For the right foot of a wearable leg frame: the plate that goes under the shoe and up to the ankle hinge. Datum: the floor under the hinge's middle.

- Shoe: 94 mm across the heel, 114 across the ball, centred about 73 mm inboard. The heel's cup ends 83 mm back. The ball, 135 mm ahead, must stay free to bend.
- Under the plate: a 3 mm rubber tread.
- Toe plate: a stiff printed cup on the same tread, from 112 mm ahead to the toe.
- Ankle link: bolts on from outside through a rubber block, with two M5 screws 38 mm up, 13 mm ahead and behind. The block's inner face is 13 mm inboard.
- Heel cup: two M3 screws on the shoe's centreline, 20 and 56 mm back.
- Instep strap: two 4 mm rivets, 50 mm ahead, 30 mm to each side of the centreline.
- Load: 180 N down through the hinge.

We build 12 a year.

The load comes down outside the shoe and has to turn under it. One piece of 3 mm aluminium sheet does that with a single bend, and laser and brake need no tooling. 5052 is chosen because it bends without cracking.

The upright is 48 mm wide. The hinge's 180 N acts 20 mm outside the bend, so the stress there is 180 × 20 / 72 mm³ = 50 MPa, about a quarter of what the sheet yields at. The bend's inner radius is 4 mm.

The base follows the shoe with 4 mm to spare on each side for the cup's wall. It ends 90 mm ahead of the hinge, 45 mm short of the ball. The toe plate begins 22 mm further on, so the shoe bends on the tread alone only in that gap, which lies 23 to 45 mm behind the ball. The ball itself rests on the stiff toe plate and is not free to bend, so that need is missed. This plate can stay as it is: the toe plate must begin ahead of the ball, and its strap must move forward with it.

Two round windows under the heel and two rectangular ones under the arch save weight. The heel's screws find their threads in the sheet itself.

CAD program (CadQuery, mm):

```python
"""Stirrup R."""

import cadquery as cq

RIVET_HOLE = 4.2
FOOT_X, HEEL_Y, TOE_Y, HEEL_HALF = -73, 83, -231, 51
TREAD = 3
SOLE = 3
SOLE_TOP = TREAD + SOLE
SOLE_OUTLINE = [(FOOT_X + HEEL_HALF, HEEL_Y, 44), (FOOT_X - HEEL_HALF, HEEL_Y, 44), (FOOT_X - HEEL_HALF, -60, 60), (-133, -135, 90), (-118, TOE_Y, 48),
                (-27, TOE_Y + 4, 50), (-7, -135, 90), (FOOT_X + HEEL_HALF, -70, 60)]
STIRRUP_END = -90
UPRIGHT_X = -16
UPRIGHT_HALF = 24
UPRIGHT_TOP = 58
UPRIGHT_CORNER = 8
STIRRUP_RADIUS = 4
STIRRUP_HOLE = 5.5
STIRRUP_SPOTS = [(y, 38) for y in (-13, 13)]
HEEL_HOLE = 3
HEEL_SPOTS = [(FOOT_X, y) for y in (20, 56)]
INSTEP_RIVETS = [(FOOT_X + side * 30, -50) for side in (-1, 1)]


def outline(corners):
    """A sketch from corners (u, v, radius)."""
    points = [c[:2] for c in corners]
    sketch = cq.Sketch().polygon(points + points[:1])
    for u, v, radius in corners:
        sketch = sketch.vertices(cq.selectors.NearestToPointSelector((u, v, 0))).fillet(radius).reset()
    return sketch


SOLE_WINDOWS = [(FOOT_X - 25, 36, 36), (FOOT_X + 24, 47, 28)]  # under the heel plate, which stiffens it
ARCH_WINDOWS = [(FOOT_X - 21, FOOT_X + 21, -80, -34, 8), (FOOT_X - 41, FOOT_X + 13, -26, 2, 8)]  # under the arch of the shoe, which bears no weight
STIRRUP_BEND_X = UPRIGHT_X - STIRRUP_RADIUS


def make_stirrup_l():
    bend_z = SOLE_TOP + STIRRUP_RADIUS
    floor = cq.Workplane("XY", origin=(0, 0, TREAD))

    sole = floor.placeSketch(outline(SOLE_OUTLINE)).extrude(SOLE)
    sole = sole.intersect(
        cq.Workplane("XY", origin=(-140, STIRRUP_END, TREAD)).box(150, HEEL_Y + 5 - STIRRUP_END, SOLE, centered=False)
    )

    # the upright with its bend and its root in the sole
    upright = (
        cq.Workplane("XZ")
        .moveTo(FOOT_X, TREAD)
        .lineTo(STIRRUP_BEND_X, TREAD)
        .tangentArcPoint((UPRIGHT_X + SOLE, bend_z), relative=False)
        .lineTo(UPRIGHT_X + SOLE, UPRIGHT_TOP)
        .lineTo(UPRIGHT_X, UPRIGHT_TOP)
        .lineTo(UPRIGHT_X, bend_z)
        .tangentArcPoint((STIRRUP_BEND_X, SOLE_TOP), relative=False)
        .lineTo(FOOT_X, SOLE_TOP)
        .close()
        .extrude(UPRIGHT_HALF, both=True)
        .faces(">Z")
        .edges("|X")
        .fillet(UPRIGHT_CORNER)
    )
    part = sole.union(upright)

    for x, y, d in SOLE_WINDOWS:
        part = part.cut(floor.moveTo(x, y).circle(d / 2).extrude(SOLE))
    for x0, x1, y0, y1, radius in ARCH_WINDOWS:
        window = (
            floor.moveTo((x0 + x1) / 2, (y0 + y1) / 2)
            .rect(x1 - x0, y1 - y0)
            .extrude(SOLE)
            .edges("|Z")
            .fillet(radius)
        )
        part = part.cut(window)

    part = part.cut(
        cq.Workplane("YZ", origin=(UPRIGHT_X, 0, 0)).pushPoints(STIRRUP_SPOTS).circle(STIRRUP_HOLE / 2).extrude(SOLE)
    )
    part = part.cut(floor.pushPoints(HEEL_SPOTS).circle(HEEL_HOLE / 2).extrude(SOLE))
    return part.cut(floor.pushPoints(INSTEP_RIVETS).circle(RIVET_HOLE / 2).extrude(SOLE))


result = make_stirrup_l().mirror("YZ")
```
